A mecanum wheel rolls on nine of these, spaced evenly, each with its axis 39.5 mm from the axle and at 45° to it, and together they should make a circle of 48.5 mm radius without a bump. Each sits on a polyamide core 9 mm in diameter, between collars 38.8 mm apart and 10.8 mm across, with four ribs 11.5 mm in diameter and 1.6 mm wide at 8.5 mm pitch. It must grip smooth indoor floors, bear 100 N, and stay put under side thrust; the yearly need is 18,000.

The floor meets each roller along a slanting line, so a straight cylinder would bump. A barrel follows the circle: 18 mm across at the crown, because 48.5 − 39.5 = 9, and 13.75 mm at the ends, on one arc. At the changeover, 20° from the crown, the rolling radius is 37.12 + 4.69 + 6.67 = 48.48 mm, within 0.02 of the target.

The material is a TPE grade that bonds to polyamide, moulded straight over the core. It fills the spaces between the ribs, so side thrust meets a shape as well as a bond. A pushed-on rubber sleeve would need gluing 18,000 times a year. The thinnest rubber, over the outer ribs, is still 2.2 mm.

The mould parts round the crown, where a groove 0.15 mm deep keeps slight flash off the floor. The gate is on an end face, which never touches the ground.

The model, in build123d:

```python
"""Roller tread. A barrel whose crown follows the wheel's circle."""

from build123d import *

WHEEL_R = 48.5
ROLLER_CIRCLE = 39.5
TREAD_L = 38.8
TREAD_END_D = 13.75
CORE_D = 9
SEAM_W, SEAM_DEPTH = 0.4, 0.15  # the fine line round the tread's middle
RIBS, RIB_PITCH, RIB_D, RIB_W = 4, 8.5, 11.5, 1.6  # key the tread to the core


def seam(r, z):
    """A fine V groove round a body of radius r about Z."""
    with BuildPart() as groove:
        with BuildSketch(Plane.XZ):
            Polygon((r - SEAM_DEPTH, z), (r + SEAM_DEPTH, z - SEAM_W), (r + SEAM_DEPTH, z + SEAM_W), align=None)
        revolve(axis=Axis.Z)
    return groove.part


def core_ribs():
    with BuildPart() as ribs:
        with Locations(*[(0, 0, (k - (RIBS - 1) / 2) * RIB_PITCH) for k in range(RIBS)]):
            Cylinder(RIB_D / 2, RIB_W)
    return ribs.part


h = TREAD_L / 2
with BuildPart() as tread:
    with BuildSketch(Plane.XZ):
        with BuildLine():
            Polyline((TREAD_END_D / 2, h), (CORE_D / 2, h), (CORE_D / 2, -h), (TREAD_END_D / 2, -h))
            ThreePointArc((TREAD_END_D / 2, -h), (WHEEL_R - ROLLER_CIRCLE, 0), (TREAD_END_D / 2, h))
        make_face()
    revolve(axis=Axis.Z)
    add(core_ribs(), mode=Mode.SUBTRACT)
    add(seam(WHEEL_R - ROLLER_CIRCLE, 0), mode=Mode.SUBTRACT)

result = tread.part
```
